This cover closes the gear well of a small servo, holds the upper ends of three axes and stops the output at 100 degrees either side of -X. Z counts from the servo's underside, X from its middle.

- Case: 40 x 20, seam Z 29.8; rim inside 39.1 x 19.1, down to a ledge at Z 28.4. O-ring cord 0.5.
- Screws from above: M2 at ±17.5, ±7.5; M1.6 at -3.1, ±8. Heads stay below Z 37; a sealing coat under them shuts the holes, which lie inside the case's O-ring.
- Output, X -10.1: bearing 10 x 2.5 from Z 34.2; 6 mm shaft with an O-ring of 0.6 at Z 37.2; arm above Z 38.
- Bushes, lower faces Z 34.05: 4.025 x 2.35 at X 0.9; 3.025 x 2 at X 9.9.
- Gears: 16.7 at X -10.1, up to Z 31.1; 14.84 at X 0.9, Z 31.4 to 34; 10 at X 9.9, up to Z 31.1, then 4.7 to Z 34.
- Stop pin: 2 mm, radius 5.6 round the output, up to Z 32.9, 670 N.
- Wet sand; 2,000 a year.

Three axes end in this piece, so all their seats are milled in one set-up from below, in 6061-T6, before the top face is cut. It is then anodised.

The lip enters the rim with 0.03 mm of play. Below it a 0.4 mm gland squeezes the O-ring sideways, which leaves 0.3 mm of wall to the M1.6 screws. The pocket is 17 mm wide up to Z 31.4. Above that two lands remain, and their edges at X -8.13 catch the stop pin. It touches them along a line at most 1.5 mm high, so at 670 N the aluminium will dent a little; how far is to be tested.

The bearing seat is 9.99 mm, a light press. The shaft seal's gland reaches Z 37.5, above the top face at Z 37, so a boss 14 mm across and 1 mm high covers it. The roof is relieved to 1.4 mm round the bush bosses. Recesses take the screw heads below the top face.

CAD program (build123d, mm):

```python
"""Top cover."""

import math
from build123d import *

LENGTH, WIDTH, HEIGHT, CORNER_R = 40, 20, 37, 2
TOP_SEAM = 29.8
TOP_CHAMFER = 0.55
BOSS_D, BOSS_H, BOSS_CHAMFER = 14, 1, 0.8
LEAD_IN, SMALL_LEAD_IN = 0.3, 0.2
SCREW_PITCH = (35, 15)
CORNER_RECESS_R = 2
TOP_RECESS_Z = 34.8
SPOT_FACE = 0.3
SIDE_SCREW_X, SIDE_SCREW_Y, SIDE_RECESS_R, SIDE_RECESS_Z = -3.1, 8, 1.8, 35.2
M2_CLEAR = 2.2
M16_CLEAR = 1.7
RIM_T = 0.45
LIP_PLAY = 0.03
LEDGE_Z = 28.4
TOP_GLAND_W, TOP_GLAND_H = 0.4, 0.6  # squeezed sideways against the rim, so that 0.3 of wall parts it from the side screws
STAGES = [(0.3, 9, 47, 0.45), (0.3, 13, 47, 0.5), (0.4, 9, 36, 0.45), (0.5, 12, 32, 0.3)]
CENTRES = [m * (a + b) / 2 for m, a, b, _ in STAGES]
OUTPUT_X = -10.1
CENTRE_X = OUTPUT_X + CENTRES[3]
END_X = CENTRE_X + CENTRES[2]
CENTRE_BUSH_D, CENTRE_BUSH_L, END_BUSH_D, BUSH_L = 4, 2.35, 3, 2
BUSH_PROUD = 0.15
BUSH_SEAT, CENTRE_BUSH_SEAT = BUSH_L - BUSH_PROUD, CENTRE_BUSH_L - BUSH_PROUD
WELL_R = 8.5
BEARING_D = 10
BEARING_W = 2.5
BEARING_RELIEF_D, BEARING_RELIEF = 8.4, 0.15
SOCKET_D = BEARING_D - 0.01
STOP_PIN_D = 2
STOP_PIN_R = 5.6
STOP_ANGLE = 100
CEILING_Z, SHOULDER_Z, RELIEF_Z = 34.2, 31.4, 35.6
SHOULDER_X = OUTPUT_X + STOP_PIN_R * math.sin(math.radians(STOP_ANGLE - 90)) + STOP_PIN_D / 2
WHEEL_3_ROOM_R, BEARING_ROOM_R, POCKET_CORNER_R = 7.6, 5.5, 1.1
RELIEF_R, RELIEF_X, COVER_BOSS_D = 5.8, (CENTRE_X + 0.7, 11.2), 5.8
SHAFT_GLAND_D = 7
SHAFT_GLAND_Z = 37.5
SHAFT_HOLE_D = 6.2
CORNERS = [(i * SCREW_PITCH[0] / 2, j * SCREW_PITCH[1] / 2) for i in (-1, 1) for j in (-1, 1)]
SIDE_SCREWS = [(SIDE_SCREW_X, j * SIDE_SCREW_Y) for j in (-1, 1)]
COVER_SEATS = [(CENTRE_X, CENTRE_BUSH_SEAT, CENTRE_BUSH_D), (END_X, BUSH_SEAT, END_BUSH_D)]  # x, depth, diameter


def level(z):
    return Plane.XY.offset(z)


def raise_sketch(sketch, z0, z1, mode=Mode.ADD):
    """Adds or cuts a sketch between two heights of the part that is being built."""
    extrude(level(z0) * sketch, amount=z1 - z0, dir=(0, 0, 1), mode=mode)


def cut(sketch, z0, z1):
    raise_sketch(sketch, z0, z1, Mode.SUBTRACT)


def discs(points, d):
    with BuildSketch() as sketch:
        with Locations(*points):
            Circle(d / 2)
    return sketch.sketch


def near(shapes, *points):
    return [min(shapes, key=lambda s: (s.center() - Vector(p)).length) for p in points]


def section(points):
    """A half section in the XZ plane, from (diameter, z) corners."""
    with BuildSketch(Plane.XZ) as sketch:
        with BuildLine():
            Polyline([(d / 2, z) for d, z in points], close=True)
        make_face()
    return sketch.sketch


def countersink(x, y, z, d, size, way):
    """A 45 degree lead-in at the mouth of a hole that goes from z in the direction way (1 or -1)."""
    cone = section([(0, z), (d + 2 * size, z), (d, z + way * size), (0, z + way * size)])
    return Pos(x, y) * Solid.revolve(cone.face(), 360, Axis.Z)


def case_outline(inset=0):
    with BuildSketch() as sketch:
        RectangleRounded(LENGTH - 2 * inset, WIDTH - 2 * inset, CORNER_R - inset)
    return sketch.sketch


def oval(x0, x1, r):
    with BuildSketch() as sketch:
        with Locations(((x0 + x1) / 2, 0)):
            SlotCenterToCenter(x1 - x0, 2 * r)
    return sketch.sketch


def well_outline():
    return oval(OUTPUT_X, -OUTPUT_X, WELL_R)


def recessed_outline(sides):
    """The case's outline less the recesses for the screw heads."""
    with BuildSketch() as sketch:
        add(case_outline())
        with GridLocations(SCREW_PITCH[0] + 2 * CORNER_RECESS_R, SCREW_PITCH[1] + 2 * CORNER_RECESS_R, 2, 2):
            RectangleRounded(4 * CORNER_RECESS_R, 4 * CORNER_RECESS_R, CORNER_RECESS_R, mode=Mode.SUBTRACT)
        if sides:
            with Locations((SIDE_SCREW_X, WIDTH / 2), (SIDE_SCREW_X, -WIDTH / 2)):
                SlotCenterToCenter(WIDTH - 2 * SIDE_SCREW_Y, 2 * SIDE_RECESS_R, rotation=90, mode=Mode.SUBTRACT)
    return sketch.sketch


def upper_pocket():
    """The cover's pocket above the output wheel. The two lands left in it stop the stop pin."""
    with BuildSketch() as sketch:
        add(well_outline())
        with Locations(((SHOULDER_X + CENTRE_X + WHEEL_3_ROOM_R / 4) / 2, 0)):
            Rectangle(CENTRE_X + WHEEL_3_ROOM_R / 4 - SHOULDER_X, WIDTH, mode=Mode.SUBTRACT)
        with Locations((OUTPUT_X, 0)):
            Circle(BEARING_ROOM_R)
        with Locations((CENTRE_X, 0)):
            Circle(WHEEL_3_ROOM_R)
        fillet(near(sketch.vertices(), (SHOULDER_X, WELL_R), (SHOULDER_X, -WELL_R)), POCKET_CORNER_R)
        fillet(near(sketch.vertices(), (CENTRE_X + 2, WELL_R), (CENTRE_X + 2, -WELL_R)), POCKET_CORNER_R)
    return sketch.sketch


def roof_relief():
    with BuildSketch() as sketch:
        add(oval(*RELIEF_X, RELIEF_R))
        add(discs([(CENTRE_X, 0), (END_X, 0)], COVER_BOSS_D), mode=Mode.SUBTRACT)
    return sketch.sketch


seat_z = CEILING_Z + BEARING_W
with BuildPart() as cover:
    raise_sketch(case_outline(), TOP_SEAM, TOP_RECESS_Z)
    raise_sketch(recessed_outline(False), TOP_RECESS_Z, SIDE_RECESS_Z)
    raise_sketch(recessed_outline(True), SIDE_RECESS_Z, HEIGHT)
    chamfer(cover.edges().group_by(Axis.Z)[-1], TOP_CHAMFER)
    raise_sketch(discs([(OUTPUT_X, 0)], BOSS_D), HEIGHT, HEIGHT + BOSS_H)
    chamfer(cover.edges().group_by(Axis.Z)[-1], BOSS_CHAMFER)
    # lip, with the rebate for the case seal
    raise_sketch(case_outline(RIM_T + LIP_PLAY), LEDGE_Z + TOP_GLAND_H, TOP_SEAM)
    raise_sketch(case_outline(RIM_T + TOP_GLAND_W), LEDGE_Z, LEDGE_Z + TOP_GLAND_H)
    # gear pocket
    cut(well_outline(), LEDGE_Z, SHOULDER_Z)
    cut(upper_pocket(), SHOULDER_Z, CEILING_Z)
    cut(roof_relief(), CEILING_Z, RELIEF_Z)
    for x, depth, d in COVER_SEATS:
        cut(discs([(x, 0)], d), CEILING_Z, CEILING_Z + depth)
        add(countersink(x, 0, CEILING_Z, d, SMALL_LEAD_IN, 1), mode=Mode.SUBTRACT)
    # bearing seat, relief for the inner ring, gland for the shaft seal, shaft hole
    for d, z in ((SOCKET_D, seat_z), (BEARING_RELIEF_D, seat_z + BEARING_RELIEF), (SHAFT_GLAND_D, SHAFT_GLAND_Z), (SHAFT_HOLE_D, HEIGHT + BOSS_H)):
        cut(discs([(OUTPUT_X, 0)], d), CEILING_Z, z)
    add(countersink(OUTPUT_X, 0, CEILING_Z, SOCKET_D, LEAD_IN, 1), mode=Mode.SUBTRACT)
    cut(discs(CORNERS, M2_CLEAR), LEDGE_Z, HEIGHT)
    cut(discs(SIDE_SCREWS, M16_CLEAR), LEDGE_Z, HEIGHT)
    cut(discs(CORNERS, 2 * CORNER_RECESS_R), TOP_RECESS_Z - SPOT_FACE, TOP_RECESS_Z)

result = cover.part
```
